Once a pipette has been trimmed, its key hole is shut with this piece. The hole is in the back of the handle, where the hand closes, so hardly anything may stand out.

Measured inward from the floor of a round recess, the hole is 4.8 mm across and 1.7 mm long, and opens behind the wall into free space between two upright ribs, which stand 5.1 mm apart at its left and right. The head of the trimming pinion can come as near as 2.74 mm and must not be touched. The recess is 8.2 mm across at its floor, a little wider outward, and about 0.8 mm deep at its middle, but only about 0.2 mm at its left and right, as the handle's back is round.

The lab takes the cover off with a fingernail or small blade and puts it back after each recalibration. It carries no load beyond the hand's. It is wiped with 70% ethanol and steamed in place at 121 °C. Make 50,000 a year.

A cover that comes off and goes back needs a snap that releases as well as it holds. Two legs reach through the hole, each with a bead that stands 0.2 mm beyond the hole's edge. The beads slope at about 30 degrees on both sides, so a push seats them and a pull frees them. With one leg above the other they spring out fully; a quarter turn round, the ribs hold each bead back by 0.04 mm, which still leaves 0.16 mm to hold.

The legs are 2.7 mm long, just short of the pinion's head. Over so short a length the snap strains them hard: each is a slice of a ring 0.7 mm thick, whose outer face lies 0.45 mm from the neutral axis, so it stretches by at least 3 × 0.45 × 0.2 / 2.1² = 6.1%, and the inner corners are squeezed by about 8%. Unfilled PP may bear that the few times a cover comes off, but with little in hand, to be tested; if the legs take a set, thin them from inside to 0.5 mm, which brings the stretch down to 4.6%. A glass-filled grade could crack. Unfilled PP also takes ethanol and steam.

The lid is 8 mm across and 0.9 mm thick at its middle, where it stands about 0.1 mm proud. The handle's back is round, so a flat top would stand about 0.5 mm proud at its left and right, with a sharp edge at the flat, which is too much for the hand. The top is therefore domed to a radius of 13 mm. That brings it level with the back at the left and right to within 0.05 mm, whichever way round the cover goes in, and leaves the rim about 0.27 mm thick. So thin a rim has no room for a real rounding, so the top's edges, the flat's too, are just broken in the mould. A flat on one side leaves 0.7 mm to the recess's edge for the blade, and the injection gate sits there too, at the flat's middle, where the lid is 0.45 mm thick.

CAD program (OpenSCAD, mm):

```openscad
// Calibration cover.

$fn = 96;

COVER_D = 8;
COVER_H = 0.9;
DOME_R = 13;
KEYWAY_D = 4.8;
KEYWAY_L = 1.7;
KEYWAY_W = 2;
BEAD = 0.2;
COVER_FLAT = 3.4;
eps = 0.01;

leg = KEYWAY_D / 2 - 0.05;
crest = KEYWAY_D / 2 + BEAD;

// Revolves (radius, height) points about the z axis.
module turned(points) {
    rotate_extrude() polygon(points);
}

// Cuts away everything beyond x.
module gate_flat(x) {
    difference() {
        children();
        translate([x, -COVER_D, -COVER_D])
            cube(2 * COVER_D);
    }
}

module legs() {
    intersection() {
        turned([
            [leg - 0.7, eps],
            [leg - 0.7, -KEYWAY_L - 1],
            [leg - 0.05, -KEYWAY_L - 1],
            [crest, -KEYWAY_L - 0.45],
            [crest, -KEYWAY_L - 0.35],
            [leg, 0.1 - KEYWAY_L],
            [leg, eps]
        ]);
        cube([KEYWAY_W, COVER_D, COVER_D], center = true);
    }
}

// The top is domed to follow the handle's back; its edges are just broken in the mould.
module disc() {
    turned(concat(
        [[0, 0], [COVER_D / 2, 0]],
        [for (i = [0 : 23])
            let (a = asin(COVER_D / 2 / DOME_R) * (1 - i / 24))
            [DOME_R * sin(a),
             COVER_H - DOME_R + DOME_R * cos(a)]],
        [[0, COVER_H]]
    ));
}

gate_flat(COVER_FLAT)
    union() {
        legs();
        disc();
    }
```
